Two of these, face to face, hold an earth terminal on its rail and carry its fault current, 480 A for 1 s. Datum: middle of the rail, top of its flanges.

- Rail: 34.7 to 35.3 mm wide, flanges 0.96 to 1.04 mm thick, channel 27 mm wide. Snaps on by hand, right side first.
- Conductor above: 0.9 mm thick, underside at z 19.6, to be riveted. Both parts share its holes, 1.5 mm along x and 1.85 mm across, at x -6.45 and -2.15.
- Housing: a 3.25 mm peg at x 0, z 5.4; a rib 2.2 mm wide at x -4.3, z 8.8 to 13.8; props under the part at x -15.6 to -10.8, z 8.2, and x 10 to 16.4, z 7.6.
- Release: a housing finger, outer face at x -23.05, lower edge at z -2.4, moves left and must draw the left grip 1.3 mm clear.
- Wire pulls load each part with 63 N at the right flange and 45 N at the left.

We need 1,000,000 a year.

It has to be spring and conductor at once, so I choose phosphor bronze of spring temper, tinned. The shared holes allow 0.9 mm per plate, and a flat blank from one press stroke does the whole job.

Two stiff wings rest on the flanges. The right arm carries the larger load and is about 1.7 mm wide down its side; its hook stands 0.85 mm below the wing and so pinches every flange. The left arm must snap on and spring back from 1.3 mm, so it is only 0.75 to 0.9 mm wide, about the least that punches cleanly in this strip. A slot beside the wing lengthens it, and it leans in over its nose so that a pull runs along it. Its hook sits 0.4 mm below the flange, since it rises as the arm spreads.

The left arm runs on into a tail with an upturned tip, which the finger catches by 1.2 mm. Two prongs straddle the rib and end in shoulders and plain tenons. Heads blanked at their final 2.1 mm would be 0.6 mm too wide to enter the conductor's holes, so riveting upsets them once the tenons are through. Each tenon is 1.45 mm wide and 3.4 mm high from the shoulder, tapering to 0.6 mm over the last 0.7 mm. A 3.4 mm hole takes the peg.

The part in FreeCAD (millimetres):

```python
"""Earth foot, as blanked; riveting makes a head of each plain tenon. The brief's datum lies at x = RAIL_X, z = RAIL_Z."""

import math

import FreeCAD as App
import Part
from FreeCAD import Vector

RAIL_W, RAIL_T, RAIL_X, RAIL_Z = 35, 1, -7.6, 6.1
GRIP, PINCH, RISE = 0.2, 0.15, 0.4
LAND, LAND_DROP, NOSE, NOSE_DROP = 0.9, 0.15, 0.45, 0.05  # on a rail the hooks' faces slope by about 10 degrees, so that a pull can't cam them open
SEAT_L, SEAT_R, SEAT_Z = RAIL_X - RAIL_W / 2 + GRIP, RAIL_X + RAIL_W / 2 - GRIP, RAIL_Z - RAIL_T
BAR_T = 0.9
BAR_TOP = 26.6
BAR_UNDER = BAR_TOP - BAR_T
FOOT_T = 0.9
FOOT_TOP = 15.3
ARM_UNDER = 13.9
HOLE_D, HOLE_Z = 3.4, 11.5
PRONG_X, PRONG_GAP, PRONG_W, SHOULDER_W = -11.9, 2.5, 1.8, 2.5
NECK_W, HEAD_W, HEAD_H, HEAD_TIP = 1.5, 2.1, 1.9, 0.6
NECKS = [PRONG_X + side * (PRONG_GAP + PRONG_W) / 2 for side in (-1, 1)]
HEAD = [(NECK_W / 2, BAR_UNDER), (NECK_W / 2, BAR_TOP), (HEAD_W / 2, BAR_TOP), (HEAD_W / 2, BAR_TOP + 0.8, 1), (HEAD_TIP / 2, BAR_TOP + HEAD_H, 0.3)]
# A prong is blanked with a plain tenon. Riveting swells it in the hole and upsets the head
TENON_W, TENON_H = NECK_W - 0.05, 2.5
TENON = [(TENON_W / 2, BAR_UNDER), (TENON_W / 2, BAR_TOP + TENON_H - 0.7, 1), (HEAD_TIP / 2, BAR_TOP + TENON_H, 0.3)]
WING = [(2.9, 7.3, 2), (4.8, 9.3, 1.5), (8.4, 5.8, 2.5), (11, RAIL_Z), (15.6, RAIL_Z, 0.5), (15.6, 7.6, 0.8)]  # x from the rail's middle
RIGHT_ARM = [(1.8, 10.3, 1.8), (1.8, ARM_UNDER, 2.1), (11.1, ARM_UNDER, 2.2), (SEAT_R, SEAT_Z + PINCH, 0.2), (SEAT_R - LAND, SEAT_Z + PINCH - LAND_DROP, 1),
             (6.8, 3.7, 0.3), (7.9, 2.3, 0.3), (11.2, 3.8, 1.2), (13, FOOT_TOP, 3.2)]
ARM_X, ARM_W, WAIST_W, KNEE_X, KNEE_R, SLOT_X = -26.3, 0.8, 0.75, -24.8, 2.7, -16.1
TAIL_END, TAIL_HOOK, TAIL_Z, TAIL_W, TAIL_TOP = -31.5, -30.7, 0.8, 1, 4.9  # the tail's upturned tip
LEFT_ARM = [(KNEE_X, FOOT_TOP, KNEE_R), (ARM_X, 8, 3), (ARM_X, TAIL_Z + TAIL_W, 0.8), (TAIL_HOOK, TAIL_Z + TAIL_W, 0.4), (TAIL_HOOK, TAIL_TOP, 0.2),
            (TAIL_END + 0.2, TAIL_TOP, 0.2), (TAIL_END, TAIL_Z, 0.9), (ARM_X, TAIL_Z, 2), (-24.8, 2.5, 2), (SEAT_L + NOSE, SEAT_Z - RISE - NOSE_DROP, 0.2),
            (SEAT_L, SEAT_Z - RISE), (SEAT_L, 6.3, 1), (ARM_X + ARM_W, 7.4, 2), (KNEE_X + 0.6, FOOT_TOP - ARM_W, KNEE_R - ARM_W),
            (-18, FOOT_TOP - WAIST_W, 5), (SLOT_X, FOOT_TOP - ARM_W, 1), (SLOT_X, 10.7, 1.7)]


def mirrored(rows):
    return [(-x, *rest) for x, *rest in rows]


def outline(rows):
    """A closed wire through a table of corners, each rounded by its own radius."""
    corners = [Vector(x, 0, z) for x, z, *rest in rows]
    edges = []
    first = last = None
    for i, (x, z, *rest) in enumerate(rows):
        radius = rest[0] if rest else 0
        corner = corners[i]
        back = (corners[i - 1] - corner).normalize()
        ahead = (corners[(i + 1) % len(corners)] - corner).normalize()
        half = back.getAngle(ahead) / 2
        setback = radius / math.tan(half)
        start = corner + back * setback
        stop = corner + ahead * setback
        if i:
            edges.append(Part.LineSegment(last, start).toShape())
        else:
            first = start
        if radius:
            middle = corner + (back + ahead).normalize() * (radius / math.sin(half) - radius)
            edges.append(Part.Arc(start, middle, stop).toShape())
        last = stop
    edges.append(Part.LineSegment(last, first).toShape())
    return Part.Wire(edges)


def prong(side, end):
    """From the foot's top edge up the outer side, over the head or tenon and down into the slot."""
    inner = PRONG_X + side * PRONG_GAP / 2
    top = [(NECKS[side > 0] + side * x, *rest) for x, *rest in end + mirrored(end)[::-1]]
    return [(inner + side * PRONG_W, FOOT_TOP, 1), (inner + side * PRONG_W, 22.5, 2), (inner + side * SHOULDER_W, 24.2, 1),
            (inner + side * SHOULDER_W, BAR_UNDER), *top, (inner, BAR_UNDER), (inner, 14.6, 1.2)]


def foot_outline(end):
    wings = [(RAIL_X + x, *rest) for x, *rest in mirrored(WING)[::-1] + WING]
    return [*wings, *RIGHT_ARM, *prong(1, end), *prong(-1, end)[::-1], *LEFT_ARM]


end = TENON  # HEAD shows the foot as riveted

foot = Part.Face(outline(foot_outline(end))).extrude(Vector(0, FOOT_T, 0))
hole = Part.makeCylinder(HOLE_D / 2, FOOT_T, Vector(RAIL_X, 0, HOLE_Z), Vector(0, 1, 0))

result = foot.cut(hole)
Part.show(result)
```
